A spring-applied holding brake grips this disc to keep a motor shaft still; it must hold 19.6 N m. Quantity: 20,000 a year.

The disc slides on a hub with twelve splined teeth, each 5.5 mm wide, root radius 20 mm and tip radius 23 mm. It is squeezed with 816 N between two flat steel plates whose bores are 48 mm. Three posts between the plates leave a clear circle of 90.6 mm diameter.

When the brake is released, the plates stand 6.15 mm apart. The disc should then have 0.15 mm of freedom, and its share of the error is 0.02 mm. Held, the spline may give up to 0.8° of play. The disc is fitted blind over the hub, so it should find its way on. It turns at up to 3,000 rpm when free.

With 816 N on two faces, torque depends on radius and friction. I put the lining as far out as the posts allow: 74 to 88 mm diameter, about 40.6 mm mean radius. A phenolic (bakelite) lining compound with a friction of 0.35 gives 816 × 2 × 0.0406 × 0.35 = 23 N m. It still holds 19.6 at 0.30.

Core and linings are one piece, pressed hot from a weighed charge. The core lies 0.5 mm below the linings on each side, so only the two rings touch and only they are faced, to 6 ± 0.02 mm.

The spline is pressed too and needs draft. It has about 0.14 mm of play all round at one face and 0.09 mm at the other. The tight end governs: 0.18 mm over 21.5 mm radius is about 0.5°. A shallow cone round the wide end leads the hub in.

CAD program (CadQuery, mm):

```python
"""Friction disc. Both linings are faced to size, as the disc's thickness sets the brake's gap; a cone leads the hub in."""

import math

import cadquery as cq

LONG_DRAFT = 0.6
DISC_T = 6
DISC_D, LINING_BORE, DISC_RELIEF = 88, 74, 0.5
SPLINE_ROOT, SPLINE_TIP, SPLINES, SPLINE_PLAY = 20, 23, 12, 0.15


def half_section(*points):
    """Half a section through the axis, as (radius, z), ready to revolve."""
    return cq.Workplane("XZ").polyline(points).close()


def spline_outline(play=0):
    root, tip, half_width = SPLINE_ROOT + play, SPLINE_TIP + play, 5.5 / 2 + play
    corner, fillet = 1 + play, 0.8 - play

    # The root fillet touches the root circle and the side of the spline
    side_x = math.sqrt((root + fillet) ** 2 - (half_width + fillet) ** 2)
    root_x = side_x * root / (root + fillet)
    root_y = (half_width + fillet) * root / (root + fillet)

    def at(index, x, y):
        angle = 2 * math.pi * index / SPLINES
        return (x * math.cos(angle) - y * math.sin(angle), x * math.sin(angle) + y * math.cos(angle))

    spline = cq.Workplane("XY").moveTo(*at(0, side_x, -half_width))
    for i in range(SPLINES):
        spline = (
            spline.lineTo(*at(i, tip - corner, -half_width))
            .tangentArcPoint(at(i, tip, corner - half_width), relative=False)
            .lineTo(*at(i, tip, half_width - corner))
            .tangentArcPoint(at(i, tip - corner, half_width), relative=False)
            .lineTo(*at(i, side_x, half_width))
            .tangentArcPoint(at(i, root_x, root_y), relative=False)
            .tangentArcPoint(at(i + 1, root_x, -root_y), relative=False)
            .tangentArcPoint(at(i + 1, side_x, -half_width), relative=False)
        )
    return spline.close().val()


def drafted_spline(play, height, angle):
    """A prism on the spline's outline whose sides lean in by the angle."""
    top = spline_outline(play - height * math.tan(math.radians(angle)))
    return cq.Solid.makeLoft([spline_outline(play), top.moved(cq.Location((0, 0, height)))], True)


stock = 0

rim, lining, front, back = DISC_D / 2, LINING_BORE / 2, -stock, DISC_T + stock
disc = half_section(
    (SPLINE_ROOT, DISC_RELIEF + 1), (SPLINE_TIP + 1, DISC_RELIEF), (lining - DISC_RELIEF, DISC_RELIEF), (lining + stock, front), (rim - 0.1, front),
    (rim, DISC_T / 2), (rim - 0.1, back), (lining + stock, back), (lining - DISC_RELIEF, DISC_T - DISC_RELIEF), (SPLINE_ROOT, DISC_T - DISC_RELIEF),
).revolve(360, (0, 0, 0), (0, 1, 0))
disc = disc.cut(cq.Workplane(obj=drafted_spline(SPLINE_PLAY, DISC_T, LONG_DRAFT)))

result = disc
```
